The tool motor of a welding robot sticks out behind the tilting head, with its plugs and leads. They need protection from the arc at the tool, less than half a metre away.

Distances are behind the tilt axis, along the motor's axis:
1. The head ends in a flat face at 38 mm, about 90 mm high and 78 mm wide. It has two M4 threads, 10 mm deep, at 35 mm above and below the motor's axis.
2. The plugs reach back to 88 mm.
3. As the head tilts, the protected end swings between two fork arms 82 mm apart and past a wall at 110 mm.
4. Screws must be reached from behind, since the fork hides the sides.
5. Spatter, heat and knocks against workpieces.

We need 500 a year.

Spatter would burn into a plastic cap this near the arc, so this one is cast aluminium, A356, with 4 mm walls. Sand casting over a core gives the closed shape. Only the joint face and screw holes are machined.

It ends at 100 mm, which leaves 8 mm inside behind the plugs. The rear edges are rounded by 12 mm for the swing: the corner then sweeps a radius of about 106 mm and clears the wall by 4 mm. A square corner would pass within 1 mm. At 78 mm wide it clears each fork arm by 2 mm.

Two posts, 13 mm wide and joined to the walls, carry the screws. Each has an 8 mm counterbore, 30 mm deep from the rear, so the heads lie sheltered and 32 mm of metal is clamped. A stock M4 x 40 screw then enters the head by 8 mm.

CAD program (build123d, mm):

```python
"""Wrist cap. The origin is on the tilt axis and Z points to the tool, so distances behind the axis are negative; X runs along the height."""

from math import radians, tan
from typing import NamedTuple
from build123d import *

X, Y, Z = Vector(1, 0, 0), Vector(0, 1, 0), Vector(0, 0, 1)
DRAFT, STOCK = 1.2, 3  # sand castings
ZERO_SLOT = (3, 2)  # wide, deep: at an axis's zero a 3 mm gauge blade enters the slots on both sides of the joint
PITCH = {3: 0.5, 4: 0.7, 5: 0.8, 6: 1, 8: 1.25, 10: 1.5, 16: 2}
CLEARANCE = {3: 3.4, 4: 4.5, 5: 5.5, 6: 6.6, 8: 9, 10: 11, 16: 18}
DRILL_POINT = 140


class Holes(NamedTuple):
    """Drilled holes that start at points on a face whose normal is out."""
    name: str
    points: list
    out: Vector
    d: float
    depth: float
    kind: str = "plain"  # plain, tapped or reamed
    through: bool = False
    sink: tuple = ()  # counterbore or spot face: diameter, height above the points

    @property
    def drill(self):
        """Diameter and full-size depth of the drilled hole."""
        if self.kind == "tapped":
            return self.d - PITCH[self.d], self.depth + 2 * PITCH[self.d]
        return (round(self.d - 0.2, 1), self.depth + 0.8) if self.kind == "reamed" else (self.d, self.depth)


class Bore(NamedTuple):
    """A round seat below a point on a face. cast: the hole that is there before; proud: stock above the face."""
    name: str
    at: Vector
    out: Vector
    d: float
    depth: float
    cast: float = 0
    lead: float = 0.5
    proud: float = 0
    through: bool = False


class Land(NamedTuple):
    """A machined face about a point: a rectangle (size along the next two axes) or, if round, a ring (outside, inside)."""
    name: str
    at: Vector
    out: Vector
    size: tuple
    stock: float = STOCK
    round: bool = False
    corner: float = 25


class Slot(NamedTuple):
    """A zero slot that runs from a point on a face."""
    name: str
    at: Vector
    out: Vector
    run: Vector


def face_plane(at, out):
    """The plane of a face that looks along a main axis; its X is the next axis."""
    out = Vector(out)
    return Plane(Vector(at), x_dir=Y if abs(out.X) > 0.9 else (Z - out * out.Z) if abs(out.Y) > 0.9 else X, z_dir=out)


def clearance_holes(name, points, out, screw, grip, sink=()):
    return Holes(name, points, out, CLEARANCE[screw], grip, through=True, sink=sink)


HEAD_SIZE = (92, 79)
HEAD_REAR = -38
CAP_END = -100
CAP_GRIP = 32
CAP_SCREW_SPOTS = [(35, 0), (-35, 0)]
CAP_SCREWS = clearance_holes("cap screws", [(x, y, HEAD_REAR - CAP_GRIP) for x, y in CAP_SCREW_SPOTS], -Z, 4, CAP_GRIP, (8, HEAD_REAR - CAP_GRIP - CAP_END))
CAP_WALL, CAP_EDGE, CAP_RIM = 4, 12, HEAD_REAR + 2
CAP_CUTS = [Land("joint face", Z * HEAD_REAR, Z, (120, 100), 2), CAP_SCREWS]


def outline(corners):
    """A polygon from (x, y) or (x, y, corner radius)."""
    points = [c[:2] for c in corners]
    if sum(a[0] * b[1] - a[1] * b[0] for a, b in zip(points, points[1:] + points[:1])) < 0:
        points.reverse()
    with BuildSketch() as sketch:
        Polygon(*points, align=None)
        for x, y, *radius in corners:
            if radius:
                fillet(sketch.vertices().sort_by_distance((x, y, 0))[0], radius[0])
    return sketch.sketch


def panel(x0, x1, y0, y1, *radius):
    return outline([(x0, y0, *radius), (x1, y0, *radius), (x1, y1, *radius), (x0, y1, *radius)])


def oblong(between, wide):
    with BuildSketch() as sketch:
        SlotCenterToCenter(between, wide)
    return sketch.sketch


def prism(plane, sketch, length, edge=0):
    """A straight extrusion, with the edges of both ends rounded."""
    with BuildPart() as part:
        extrude(plane * sketch, length, dir=plane.z_dir)
        if edge:
            fillet(part.faces().filter_by(plane).edges(), edge)
    return part.part


def drafted(plane, sketch, ahead, behind=0, edge=0, draft=DRAFT):
    """A body that narrows by the draft to both sides of its parting plane."""
    halves = []
    for length, flip in ((ahead, False), (behind, True)):
        if length:
            with BuildPart() as half:
                extrude(sketch, length, taper=draft)
                if edge:
                    fillet(half.faces().sort_by(Axis.Z)[-1].edges(), edge)
            halves.append(plane * (half.part.mirror(Plane.XY) if flip else half.part))
    with BuildPart() as part:
        add(halves)
    return part.part


def revolved(profile, plane=Plane.XY):
    """A profile of (radius, height) turned about the plane's normal."""
    with BuildPart() as part:
        revolve(Plane.XZ * outline(profile), Axis.Z)
    return plane * part.part


def cutters(cut):
    """What one machined feature takes away."""
    if isinstance(cut, Land):
        plane, (a, b) = face_plane(cut.at, cut.out), cut.size
        if cut.round:
            return [revolved([(b / 2, 0), (a / 2, 0), (a / 2, cut.stock + 1), (b / 2, cut.stock + 1)], plane)]
        return [prism(plane, panel(-a / 2, a / 2, -b / 2, b / 2, cut.corner), cut.stock + 1)]
    if isinstance(cut, Slot):
        wide, deep = ZERO_SLOT
        plane = Plane(cut.at + cut.run / 2 - cut.out * deep, x_dir=cut.run, z_dir=cut.out)
        return [prism(plane, oblong(cut.run.length, wide), deep + 1)]
    if isinstance(cut, Bore):
        r = cut.d / 2
        mouth = [(r, -cut.lead), (r + cut.lead + cut.proud, cut.proud)] if cut.lead else [(r, cut.proud)]
        return [revolved([(0, -cut.depth), (r, -cut.depth), *mouth, (0, cut.proud)], face_plane(cut.at, cut.out))]
    r, (drill, drilled) = cut.d / 2, cut.drill
    if cut.through:
        profile = [(0, -cut.depth), (r, -cut.depth), (r, 0)] if cut.depth else [(0, 0)]
    else:
        step = [(drill / 2, -cut.depth), (r, -cut.depth)] if drill < cut.d else []
        profile = [(0, -drilled - drill / 2 / tan(radians(DRILL_POINT / 2))), (drill / 2, -drilled), *step, (r, 0)]
    profile += [(cut.sink[0] / 2, 0), (cut.sink[0] / 2, cut.sink[1] + 1), (0, cut.sink[1] + 1)] if cut.sink else [(0, 0)]
    hole = revolved(profile)
    return [face_plane(p, cut.out) * hole for p in cut.points]


def machine(cuts):
    """Cuts faces, seats and holes into the piece that is being built."""
    if cuts:
        add([solid for cut in cuts for solid in cutters(cut)], mode=Mode.SUBTRACT)


def cap_section(inset):
    w, h = (size / 2 - 0.5 - inset for size in HEAD_SIZE)
    return panel(-w, w, -h, h, CAP_EDGE + 2 - inset)


def cap_body():
    return drafted(Plane.XY.offset(CAP_RIM), cap_section(0), 0, CAP_RIM - CAP_END, edge=CAP_EDGE)


def cap_room():
    rim = Plane.XY.offset(CAP_RIM)
    with BuildPart() as room:
        add(drafted(rim, cap_section(CAP_WALL), 0, CAP_RIM - CAP_END - CAP_WALL, edge=CAP_EDGE - CAP_WALL))
        for x, _ in CAP_SCREW_SPOTS:
            add(drafted(rim, panel(0.8 * x, 1.5 * x, -6.5, 6.5, 6), 0, CAP_RIM - CAP_END, draft=-0.5), mode=Mode.SUBTRACT)
    return room.part


with BuildPart() as cap:
    add(cap_body())
    add(cap_room(), mode=Mode.SUBTRACT)
    machine(CAP_CUTS)

result = cap.part
```
